Cleaning liquid enters a spray drone through a hose that hangs behind it and must be led into a straight spray tube. This part makes the turn.

Datum: the point where the two axes meet.
- Spray tube: stainless steel, 12 mm outside, 8 mm bore. It runs forward and starts 11 mm from the datum. The joint is permanent.
- Hose coupling: male G1/8, 8 mm long, 16 mm hexagon. It points backward and 45° below the tube's axis, and its sealing face lies 15 mm from the datum. It brings its own O-ring, in a groove 13.2 mm across, and needs a flat face.
- 200 bar rated, 120 bar working, 5 l/min, cleaning agents.
- The hose pulls with 43 N.
- As light as is sensible, since it flies.
- 40 a year.

The joint to the tube is permanent and must hold 200 bar, so I weld it, and that settles the material: 316, which welds to the stainless tube and stands the cleaning agents. The tube enters a 12.2 mm socket, 9 mm deep, which lines it up for a weld all round.

The body is milled from bar, 16 mm thick and 16 mm high round the tube. That leaves 1.9 mm round the socket, where 200 bar causes about 20 × 6.1/1.9 = 64 MPa, and 3.1 mm beside the G1/8 thread. The port's face is square to the hose and 16 mm wide, so the O-ring's groove has 1.4 mm of flat outside it.

Two straight drillings meet inside: the port's, and a 4 mm passage from the tube's side. At 5 l/min the liquid runs through that at 6.6 m/s, which costs little of 120 bar. Above the port the body is milled off parallel to the port's axis, 8 mm from it: one more straight pass in the same setting. Left solid, the wedge there would add about 20 g, which is too much for a part that flies. The pass leaves the same 3.1 mm beside the thread as on the underside, and an elbow of about 54 g. The crotch is rounded, but the edges of the port's face are not, since a radius there would cut into the flat outside the O-ring's groove.

The part in CadQuery (millimetres):

```python
"""Inlet elbow. About the point where the port's axis meets the lance's."""

import math
import cadquery as cq

LANCE_BORE = 12.2
HOSE_DOWN = 45
LANCE_SOCKET, PASSAGE_D = 9, 4
PIPE_D = 9.728
PIPE_CORE = 8.8
PIPE_L = 8
ELBOW_W, ELBOW_H, ELBOW_L, PORT_L = 16, 16, 20, 15


def sin(angle):
    return math.sin(math.radians(angle))


def cos(angle):
    return math.cos(math.radians(angle))


def tan(angle):
    return math.tan(math.radians(angle))


def turned(profile):
    """A solid of revolution from (radius, z) points."""
    return cq.Workplane("XZ").polyline(profile).close().revolve(360, (0, 0), (0, 1))


def drilled(*steps, lead=0.0):
    """What a hole takes away, from z = 0 down: (diameter, depth) steps, a lead-in chamfer and the drill's point."""
    r = steps[0][0] / 2
    profile, top = [(0, 0), (r + lead, 0)], lead
    for k, (d, depth) in enumerate(steps):
        if k or lead:
            profile.append((d / 2, -top))
        profile.append((d / 2, -depth))
        top = depth
    return turned([*profile, (0, -top - steps[-1][0] / 2 / tan(59))])


half, across = ELBOW_H / 2, ELBOW_W / 2
corner = (across * sin(HOSE_DOWN) - PORT_L * cos(HOSE_DOWN), -across * cos(HOSE_DOWN) - PORT_L * sin(HOSE_DOWN))
crotch = (corner[0] + (-half - corner[1]) / tan(HOSE_DOWN), -half)
rim = (corner[0] - ELBOW_W * sin(HOSE_DOWN), corner[1] + ELBOW_W * cos(HOSE_DOWN))
shoulder = (-crotch[0], half)  # from here to the rim the body is milled off, as far from the port's axis as below it

lance_socket = (
    drilled((LANCE_BORE, LANCE_SOCKET), (PASSAGE_D, ELBOW_L + 3), lead=0.3)
    .rotate((0, 0, 0), (1, 0, 0), -90)
    .translate((0, ELBOW_L, 0))
)

# A G1/8 port.
pipe_port = (
    drilled((PIPE_D, PIPE_L + 1.5), (PIPE_CORE, PORT_L - 2))
    .translate((0, 0, PORT_L))
    .rotate((0, 0, 0), (1, 0, 0), 90 + HOSE_DOWN)
)

elbow = (
    cq.Workplane("YZ")
    .polyline([rim, corner, crotch, (ELBOW_L, -half), (ELBOW_L, half), shoulder])
    .close()
    .extrude(across, both=True)
    .edges(cq.selectors.NearestToPointSelector((0, *crotch)))
    .fillet(5)
    .cut(lance_socket)
    .cut(pipe_port)
)

result = elbow
```
